The fixed part of a drone's vertical tail stands on the tail cone and carries the rudder's upper hinge. Heights are from the cone's bonding face, y aft, mm.

- Sections of fin and rudder together, symmetric: at the face y 718 to 958, 22 thick; at height 305, y 849 to 997, 14 thick. Total height under 370.
- A carbon post, 8 in diameter, rises from the cone at y 820, raked 13° aft, and ends 200 along.
- Rudder hinge: through y 862, raked 13°. The rudder's nose is round about it and turns ±25°.
- At 270 along the hinge the rudder turns on a 3 mm pin, in a notch that runs from 3.6 below that point to 11.6 above it.
- The cone is open under the fin's front.
- Side force about 11 N, 150 up.
- 40 a year, painted.

An 11 N side force 150 mm up makes 1.65 N·m at the root. The post alone, if it is an 8/6 tube with 34 mm³, would see 48 MPa, so up to the post's top, 195 up, the fin's skin only has to hold its shape. Above that the skin alone carries the rudder's upper hinge: even all 11 N there, 68 mm over the post, makes 0.75 N·m, and with the skin's 900 mm³ or so that is under 1 MPa. The skin is sintered PA12, painted, 0.85 mm thick at the rear of the hollow and up to 1.3 at the nose.

Inside, three collars guide the post: a deep one at the root, a thin one halfway and one at its top. They also tie the two sides together.

The rear edge is a hollow cove with 0.8 mm round the rudder's nose, so the gap stays even as the rudder turns. An eye 6 mm high reaches back to the hinge and stands in the rudder's notch with 0.6 mm below it. Its 3.1 mm bore leaves a glue line round the pin.

A closed hollow would trap powder. The bonding face is therefore open ahead of the post, over the cone's own opening, and two 3.5 mm holes drain the corner behind it.

The part in build123d (millimetres):

```python
"""Fin, built lying down: x is the height over the bonding face, y aft, z across."""

import math
from build123d import *

CUT = Mode.SUBTRACT
PLAY = 0.2  # round printed and laser-cut pieces
BOND = 0.1  # glue line
LEAD_IN = 0.4  # chamfer on what is pushed home
DOWEL = 3
FLANGE_T = 1.4
EYE_W = 6
TAIL_WALL = 0.85
HINGE_GAP = 0.8
RUDDER_Y = 862
RAKE = 13
FIN_ROOT = (0, 718, 958, 22)
FIN_TIP = [(305, 849, 997, 14), (317, 855, 998, 13.4), (327, 865, 997, 11), (334, 881, 994, 7), (337, 901, 987, 2.8)]
FIN_EYE = 270
FIN_POST = (820, 8, 6, -24, 200)
DRAIN_D = 3.5
FIN_DRAINS = ((5, 838), (5, 848))


def block(x0, x1, y0, y1, z0, z1):
    return Solid.make_box(abs(x1 - x0), abs(y1 - y0), abs(z1 - z0), Plane((min(x0, x1), min(y0, y1), min(z0, z1))))


def barrel(d, start, end):
    way = Vector(end) - Vector(start)
    return Solid.make_cylinder(d / 2, way.length, Plane(start, z_dir=way))


def post(d, x, y, z0, z1):
    return barrel(d, (x, y, z0), (x, y, z1))


def spanwise(d, y, z, x0, x1):
    return barrel(d, (x0, y, z), (x1, y, z))


def bore(d, mouth, bottom):
    """A hole with a lead-in at its mouth."""
    way = Vector(bottom) - Vector(mouth)
    profile = Wire.make_polygon([(0, 0, 0), (d / 2 + LEAD_IN, 0, 0), (d / 2, 0, LEAD_IN), (d / 2, 0, way.length), (0, 0, way.length)])
    return Plane(mouth, z_dir=way).location * Solid.revolve(Face(profile), 360, Axis.Z)


def foil_half(row, y):
    """Half the thickness of a symmetric NACA section at y."""
    _, nose, tail, thickness = row
    s = (y - nose) / (tail - nose)
    return (5 * thickness - 3) * (0.2969 * math.sqrt(s) - 0.126 * s - 0.3516 * s ** 2 + 0.2843 * s ** 3 - 0.1015 * s ** 4) + 0.5 * s


def foil(row, end=None, inset=0, hinge=None):
    """A section from its nose to y = end; with a hinge, up to the cove in which a control surface turns."""
    x, nose, tail, _ = row
    if hinge:
        r = foil_half(row, hinge)
        end = hinge - math.sqrt((r + HINGE_GAP) ** 2 - (r - 0.7) ** 2)
    end, start = end or tail, nose + 1.5 * inset
    shares = [1 - math.cos(k * math.pi / 16) for k in range(9)]
    upper = [(start + (end - start) * s, max(foil_half(row, start + (end - start) * s) - inset * (1.3 - 0.3 * s), 0) if s else 0) for s in shares]
    points = [Vector(x, y, z) for y, z in upper[:0:-1]] + [Vector(x, y, -z) for y, z in upper]
    edges = [Edge.make_spline(points, parameters=list(range(17)))]
    if not hinge:
        return Wire([*edges, Edge.make_line(points[-1], points[0])])
    lips = Vector(x, end, 0.7 - r), Vector(x, end, r - 0.7)
    return Wire([*edges, Edge.make_line(points[-1], lips[0]), Edge.make_three_point_arc(lips[0], (x, hinge - r - HINGE_GAP, 0), lips[1]), Edge.make_line(lips[1], points[0])])


def rudder_hinge(height):
    return RUDDER_Y + height * math.tan(math.radians(RAKE))


def fin_row(height):
    return [a + (b - a) * height / FIN_TIP[0][0] for a, b in zip(FIN_ROOT, FIN_TIP[0])]


def raked(y, d, start, end):
    """A cylinder parallel to the rudder's hinge, through y at the fin's root."""
    return barrel(d, *((s * math.cos(math.radians(RAKE)), y + s * math.sin(math.radians(RAKE)), 0) for s in (start, end)))


def on_hinge(s):
    """On the rudder's hinge, with x along it."""
    return Pos(s * math.cos(math.radians(RAKE)), RUDDER_Y + s * math.sin(math.radians(RAKE))) * Rot(Z=RAKE)


def fin_room(height):
    return foil(fin_row(height), rudder_hinge(height) - 12, TAIL_WALL)


def fin_opening(amount):
    """The hole in the fin's bonding face, and in the tail cone's under it; it lets the powder out."""
    return Solid.extrude(Face(foil(FIN_ROOT, FIN_POST[0] - 14, 3)), (amount, 0, 0))


y, d, _, _, top = FIN_POST
with BuildPart() as room:
    add(Solid.make_loft([fin_room(FLANGE_T), fin_room(FIN_TIP[0][0] - 1)], ruled=True))
    add(fin_opening(FLANGE_T + 1))
    add([raked(y, 26, s, s + width) for s, width in ((-6, 14), (95, 2), (top - 12, 4))], mode=CUT)  # ribs
with BuildPart() as fin:
    add(Solid.make_loft([foil(row, hinge=rudder_hinge(row[0])) for row in (FIN_ROOT, FIN_TIP[0])], ruled=True))
    add(Solid.make_loft([foil(row, hinge=rudder_hinge(row[0])) for row in FIN_TIP]))
    add(room.part, mode=CUT)
    add([on_hinge(FIN_EYE) * part for part in (spanwise(7.4, 0, 0, -EYE_W / 2, EYE_W / 2), block(-EYE_W / 2, EYE_W / 2, -11, 0, -2, 2))])
    add([raked(y, d + PLAY, -10, top), on_hinge(FIN_EYE) * bore(DOWEL + BOND, (-EYE_W / 2, 0, 0), (EYE_W, 0, 0)), *(post(DRAIN_D, *drain, -15, 15) for drain in FIN_DRAINS)], mode=CUT)

result = fin.part
```
